Leads and their plugs at the back of a servo motor need a removable lid, tight to IP64, in a run of 5,000 a year. It closes a cross-shaped housing face, 94 mm over the flats with arms 58 mm wide, round an opening of 41 mm radius that runs out to 43.5 mm, 31 mm wide, in every arm but the top one, on a flat rubber gasket 1 mm thick that must be squeezed to 0.75 mm and no further. Four M4 × 16 screws at (42, −23.5) from the axis and its quarter turns enter threads 10 mm deep in the housing, whose own screws occupy the corners at (42, 24); the lid should add no more than 12 mm behind the gasket.

Nothing here needs a machined fit, so the cover is die-cast in A380 and used as cast, then tumbled and painted.

It is 9 deep with a 3 mm end wall, which leaves 6 mm of extra room for the leads. Draft of 2 degrees outside and 4 inside lets it leave the die.

Pads 0.75 high surround the screws and stand directly on the housing. They stop the gasket at its right thickness, however hard the screws are tightened. The heads seat 7.5 above the rim in open corner notches, so a 16 mm screw reaches 7.75 into its thread.

The screw holes are cored with a taper, from 5.2 at the pads to 4.5 under the heads, and need no drilling. Four lugs reach 2.5 below the rim into the housing's opening and centre the cover. Cores hollow out the other four corners.

CAD program (build123d, mm):

```python
"""Rear cover. Used as cast; parted at the rim."""

import math
from build123d import *

CORE_DRAFT = 2
CAST_R = 1
CLEARANCE = {2.5: 2.7, 3: 3.4, 4: 4.5, 5: 5.5, 6: 6.6}
BODY_W, ARM_W, NOTCH_R, ARM_R = 94, 58, 7, 2
COVER_L = 9
GASKET_GAP = 0.75
POCKET_R = 43.5
HOUSING_POCKET = (-15.5, 15.5)
HOUSING_SCREW_AT = (42, 24)
HOUSING_NOTCH_R = 4.75
COVER_SCREW_AT = (42, -23.5)
COVER_SEAT = 7.5
HOUSING_ROOM_R = 41
COVER_WALL, COVER_LUG, COVER_PAD_R = 3, 2.5, 4.2
LOWER_ARMS = (0, 180, 270)
ON_END = (Align.CENTER, Align.CENTER, Align.MIN)


def tan(degrees):
    return math.tan(math.radians(degrees))


def pinwheel(point):
    """A point and its copies on the other three arms."""
    x, y = point
    return [(x, y), (-y, x), (-x, -y), (y, -x)]


def disc(radius):
    with BuildSketch() as outline:
        Circle(radius)
    return outline.sketch


def drafted(outline, z, length, angle, radius=0):
    """The outline at z, drawn up or down so far, narrowing by the angle; radius rounds its far end."""
    with BuildPart() as prism:
        extrude(outline, abs(length), dir=(0, 0, 1), taper=angle)
        if radius:
            fillet(prism.edges().group_by(Axis.Z)[-1], radius)
    return Pos(0, 0, z) * (prism.part if length > 0 else prism.part.mirror(Plane.XY))


def from_rear(points, z):
    return [Location((x, y, z)) for x, y in points]


def body_outline(grow=0.0):
    """The motor's cross-shaped section."""
    with BuildSketch() as outline:
        Rectangle(BODY_W + 2 * grow, ARM_W + 2 * grow)
        Rectangle(ARM_W + 2 * grow, BODY_W + 2 * grow)
        fillet(outline.vertices().sort_by_distance((0, 0, 0))[4:], ARM_R + grow)
        fillet(outline.vertices().sort_by_distance((0, 0, 0))[:4], NOTCH_R - grow)
    return outline.sketch


def pocket_outline(sides, angle, reach=POCKET_R):
    """Cores out the arm at that angle."""
    with BuildSketch() as pocket:
        with Locations(Rot(0, 0, angle) * Pos(0, sides[0])):
            RectangleRounded(reach, sides[1] - sides[0], 3, align=Align.MIN)
    return pocket.sketch


def cored_room(radius, sides, arms, z, depth, draft=CORE_DRAFT):
    """The round room in a casting and the pockets in its arms, from the open end at z."""
    with BuildPart() as room:
        for outline in [disc(radius), *[pocket_outline(sides, angle) for angle in arms]]:
            add(drafted(outline, z, depth, draft, CAST_R))
    return room.part


def notch_outline(point, radius):
    """The seat of a screw head in an arm's corner, open to both faces."""
    x, y = point
    with BuildSketch() as notch:
        with Locations((x - radius + BODY_W / 8, y + math.copysign(BODY_W / 8 - radius, y))):
            RectangleRounded(BODY_W / 4, BODY_W / 4, radius)
    return notch.sketch


def notch(point, radius, seat, depth, draft):
    """The same as a solid, opening toward the rear."""
    return drafted(notch_outline(point, radius + depth * tan(draft)), seat + depth, -depth, draft)


HOUSING_HOLES = pinwheel(HOUSING_SCREW_AT)
COVER_HOLES = pinwheel(COVER_SCREW_AT)

with BuildPart() as cover:
    extrude(body_outline(COVER_L * tan(CORE_DRAFT)), COVER_L, taper=CORE_DRAFT)
    fillet(cover.edges().group_by(Axis.Z)[-1], 1.5)
    add(cored_room(HOUSING_ROOM_R - 1, HOUSING_POCKET, LOWER_ARMS, 0, COVER_L - COVER_WALL, 2 * CORE_DRAFT), mode=Mode.SUBTRACT)
    with BuildSketch(mode=Mode.PRIVATE) as lug:  # four of them centre it in the housing
        with Locations((HOUSING_ROOM_R - 1.7, 0)):
            RectangleRounded(3, 6, 1)
    with PolarLocations(0, 4, 45):
        add(drafted(lug.sketch, COVER_L - COVER_WALL, COVER_WALL - COVER_L - COVER_LUG, CORE_DRAFT))
    with BuildSketch(mode=Mode.PRIVATE) as pad:  # the screws clamp through these, beside the gasket
        add(body_outline())
        add(notch_outline(COVER_SCREW_AT, COVER_PAD_R), mode=Mode.INTERSECT)
    with PolarLocations(0, 4):
        add(extrude(pad.sketch, GASKET_GAP, dir=(0, 0, -1), mode=Mode.PRIVATE))
        add(notch(COVER_SCREW_AT, HOUSING_NOTCH_R, COVER_SEAT, COVER_L - COVER_SEAT, 2 * CORE_DRAFT), mode=Mode.SUBTRACT)
    with Locations(*from_rear(COVER_HOLES, -GASKET_GAP)):
        Cone(CLEARANCE[4] / 2 + 0.35, CLEARANCE[4] / 2, COVER_SEAT + GASKET_GAP, align=ON_END, mode=Mode.SUBTRACT)
    with Locations(*HOUSING_HOLES):  # cores in the solid corners
        Cone(3, 2.6, COVER_L - COVER_WALL, align=ON_END, mode=Mode.SUBTRACT)

result = cover.part
```
